Twenty walking robots a year need a light torso floor that joins the torso to the hips and carries the electrics; on one leg, a front hip hanger pushes it up with 320 N. With x from the middle, y rearward from the hip axes, M4 screws hold the pelvis plate below (x ±28, ±76, ±124; y 72), the hangers below (x ±106, ±118; y −73) and the side plates above (x ±140; y −3, 25, 53), and M5 screws a 3.9 kg battery above (x ±36; y −50.5, −2.5). Five units above take two M3 screws each, 26 mm apart along x, about (106, −14), (102, −52), (−106, −14), (−102, −54) and (0, 100); a cover below needs M3 threads at (±15, −57), a 7 mm leg cable passes at each of (±60, 100), and the room is 300 mm wide, from y −88 to 128.

Everything meets this floor from straight above or below, so a flat plate does the whole job. I mill it from 8 mm 6061 and anodise it. A folded sheet would be lighter, but it would give the upright plates no true face to stand on.

The hanger's push decides the thickness. At y −14 it acts on 59 mm: 320 × 59 = 19 N m. Between the window and the edge, less two screw holes, 59 mm of width remain. At 8 mm thick that gives about 30 MPa, against some 240 for the alloy, so there is room to save weight.

Five windows do that. They leave bands along the screw rows, and their 9 mm corners suit a stout cutter. The front narrows to two tabs over the hangers, where the screw heads are sunk. The cable holes are 30 mm wide. The cover's M3 threads go right through, so they need no depth control.

The part in build123d (millimetres):

```python
"""Deck."""

import math
from dataclasses import dataclass, replace
from build123d import *

HIP_X = 112  # hip roll axes from the middle; the torso's origin lies between them
SPINE_Y = 25  # shoulders, neck and torso frame lie this far behind the hips
LEFT, RIGHT = 1, -1
BOSS_D = 10
PITCH = {2.5: 0.45, 3: 0.5, 4: 0.7, 5: 0.8, 6: 1, 8: 1.25}
CLEARANCE = {2.5: 2.9, 2.9: 3.4, 3: 3.4, 4: 4.5, 5: 5.5}
TAP_DRILL = {2.5: 2.05, 3: 2.5, 4: 3.3, 5: 4.2, 6: 5, 8: 6.8}
COUNTERBORE = {2.5: 5, 2.9: 6.5, 3: 6.5, 4: 7.5, 5: 9.5}
SCREW_LENGTHS = (5, 6, 8, 10, 12, 16, 20, 25, 30, 35, 40, 45, 50)
X, Y, Z = Vector(1, 0, 0), Vector(0, 1, 0), Vector(0, 0, 1)
SKETCH = {"x": (Plane.YZ, X), "y": (Plane.XZ, Y), "z": (Plane.XY, Z)}
CUT = Mode.SUBTRACT


def sin(angle):
    return math.sin(math.radians(angle))


def cos(angle):
    return math.cos(math.radians(angle))


def aim(origin, z_dir, y_dir=None):
    """A place whose z points along z_dir."""
    z_dir = Vector(z_dir).normalized()
    y_dir = Vector(y_dir) if y_dir is not None else Z if abs(z_dir.Z) < 0.9 else Y
    return Plane(origin, x_dir=y_dir.cross(z_dir), z_dir=z_dir).location


def outline(*corners):
    """A face through corners (u, v) or (u, v, radius)."""
    points, runs = [Vector(c[0], c[1]) for c in corners], []
    for k, corner in enumerate(corners):
        p = points[k]
        if len(corner) == 2 or not corner[2]:
            runs.append((p,))
            continue
        a, b = (points[k - 1] - p).normalized(), (points[(k + 1) % len(points)] - p).normalized()
        half, r = a.get_angle(b) / 2, corner[2]
        runs.append((p + a * (r * cos(half) / sin(half)), p + (a + b).normalized() * (r / sin(half) - r), p + b * (r * cos(half) / sin(half))))
    return joined(runs)


def joined(runs):
    edges = []
    for run, after in zip(runs, runs[1:] + runs[:1]):
        if len(run) == 3:
            edges.append(Edge.make_three_point_arc(*run))
        if (after[0] - run[-1]).length > 1e-6:
            edges.append(Edge.make_line(run[-1], after[0]))
    face = Face(Wire(edges))
    return face if face.normal_at().Z > 0 else -face


def rect(u0, u1, v0, v1, r=0):
    return outline((u0, v0, r), (u1, v0, r), (u1, v1, r), (u0, v1, r))


def both_sides(*half):
    """A face that is symmetric about u = 0, from the corners on its +u side."""
    return outline(*half, *((-c[0], *c[1:]) for c in reversed(half) if c[0]))


def slab(axis, start, end, *faces, mode=Mode.ADD):
    plane, way = SKETCH[axis]
    extrude([(plane * face).translate(way * start) for face in faces], amount=abs(end - start), dir=way * math.copysign(1, end - start), mode=mode)


def bore(places, *steps):
    """Cuts a stepped hole at each place; steps are (diameter, z) along its wall."""
    tool = Solid.revolve(Plane.XZ * outline((0, steps[0][1]), *((d / 2, z) for d, z in steps), (0, steps[-1][1])), 360, Axis.Z)
    add([tool.moved(place) for place in places], mode=CUT)


def hole(places, d, z0, z1):
    bore(places, (d, z0), (d, z1))


def tap(places, d, depth):
    """Blind threads that go down from each place, with the drill's run-on."""
    bore(places, (d, 0), (d, -depth), (TAP_DRILL[d], -depth), (TAP_DRILL[d], -depth - 2 * PITCH[d]))


@dataclass
class Fixing:
    """A set of screws. Each place lies on the joint face, with z toward the head. Cap screws are class 12.9; all threads in metal get medium thread locker."""

    d: float
    places: list
    grip: float
    thread: float
    standard: str = "ISO4762"

    @property
    def screw(self):
        if self.standard == "TAPPING":
            return f"TAPPING 2.9x{max(n for n in (9.5, 13, 16, 19, 22) if n <= self.grip + self.thread - 0.5)}"
        return f"{self.standard} M{self.d}x{max(n for n in SCREW_LENGTHS if n <= self.grip + self.thread - 1.5 * PITCH[self.d] + 1e-6)}"

    def __add__(self, other):
        return replace(self, places=self.places + other.places)

    def at(self, *places):
        return replace(self, places=[a * b for a in places for b in self.places])

    def clear(self, top=0):
        """Clearance holes, counterbored up to top."""
        d, wide = CLEARANCE[self.d], COUNTERBORE[self.d]
        if self.standard == "ISO10642":
            bore(self.places, (d, 0), (d, self.grip - (2.24 * self.d - d) / 2), (2.24 * self.d, self.grip))
        else:
            bore(self.places, (d, 0), (d, self.grip), *([(wide, self.grip), (wide, top)] if top else []))

    def tapped(self, through=0):
        if through:
            hole(self.places, self.d, 0, -through)
        elif self.standard == "TAPPING":
            hole(self.places, 2.3, 0, -self.thread)
        else:
            tap(self.places, self.d, self.thread)

    def bosses(self, length=60):
        return [Solid.make_cylinder(BOSS_D / 2, abs(length), Plane.XY.offset(min(length, 0))).moved(place) for place in self.places]


def screws(d, way, points, grip, thread, standard="ISO4762"):
    return Fixing(d, [aim(p, way) for p in points], grip, thread, standard)


def shell_screws(way, *points, grip=3):
    return screws(3, way, points, grip, 6, "ISO7380")


def both_ways(fixing):
    return replace(fixing, places=fixing.places + [sided(place, RIGHT) for place in fixing.places])


def sided(place, side):
    """A left limb's place as it is on that side."""
    if side == LEFT:
        return place
    plane = Plane(place)
    return aim(*(Vector(-v.X, v.Y, v.Z) for v in (plane.origin, plane.z_dir, plane.y_dir)))


PLATE = 8
SUNK = 3.5  # what is left of a plate under a sunk screw head
DECK_Z = 85  # underside
DECK_TOP = DECK_Z + PLATE
PELVIS_Y = 68  # front of the plate that carries the hip roll drives
SIDE_X = 136  # inner face of the side plates
HANGER_Y = (-78, -68)
DECK_TO_PELVIS = both_ways(screws(4, Z, [(x, PELVIS_Y + PLATE / 2, DECK_Z) for x in (28, 76, 124)], PLATE, 10))
DECK_TO_SIDE = screws(4, -Z, [(SIDE_X + PLATE / 2, SPINE_Y + y, DECK_TOP) for y in (-28, 0, 28)], PLATE, 10)
DECK_TO_HANGER = screws(4, Z, [(HIP_X + x, sum(HANGER_Y) / 2, DECK_Z) for x in (-6, 6)], SUNK, 10)
APRON_SCREWS = both_ways(shell_screws(-Z, (15, -57, DECK_Z)))
BATTERY_AT = Pos(0, -26.5, DECK_TOP)
BATTERY_SCREWS = screws(5, -Z, [(x, y, 0) for x in (-36, 36) for y in (-24, 24)], PLATE, 10)
DECK_UNITS = {"Contactor": Pos(106, -14, DECK_TOP), "Precharger": Pos(102, -52, DECK_TOP), "Converter": Pos(-106, -14, DECK_TOP), "Safety relay": Pos(-102, -54, DECK_TOP), "Inertial unit": Pos(0, 100, DECK_TOP)}
UNIT_SCREWS = screws(3, -Z, [(x, 0, 0) for x in (-13, 13)], PLATE, 6)
LEG_CABLE_HOLES = [Pos(x, 100) for x in (-60, 60)]

with BuildPart() as deck:
    slab("z", DECK_Z, DECK_TOP, both_sides((HIP_X - 14, HANGER_Y[1] + 2, 7), (HIP_X - 12, HANGER_Y[0], 2), (HIP_X + 12, HANGER_Y[0], 2), (HIP_X + 14, HANGER_Y[1] + 2, 7), (146, -30, 20), (146, 84, 20), (100, 124, 30)))
    for side in (LEFT, RIGHT):
        slab("z", DECK_Z, DECK_TOP, rect(*sorted((side * 36, side * 126)), 18, 60, 9), rect(*sorted((side * 48, side * 80)), -52, 8, 9), mode=CUT)
    slab("z", DECK_Z, DECK_TOP, rect(-24, 24, -44, 60, 9), mode=CUT)
    hole(LEG_CABLE_HOLES, 30, DECK_Z, DECK_TOP)
    for fixing in (DECK_TO_PELVIS, both_ways(DECK_TO_SIDE), BATTERY_SCREWS.at(BATTERY_AT), UNIT_SCREWS.at(*DECK_UNITS.values())):
        fixing.clear()
    both_ways(DECK_TO_HANGER).clear(PLATE)
    APRON_SCREWS.tapped(PLATE)

result = deck.part
```
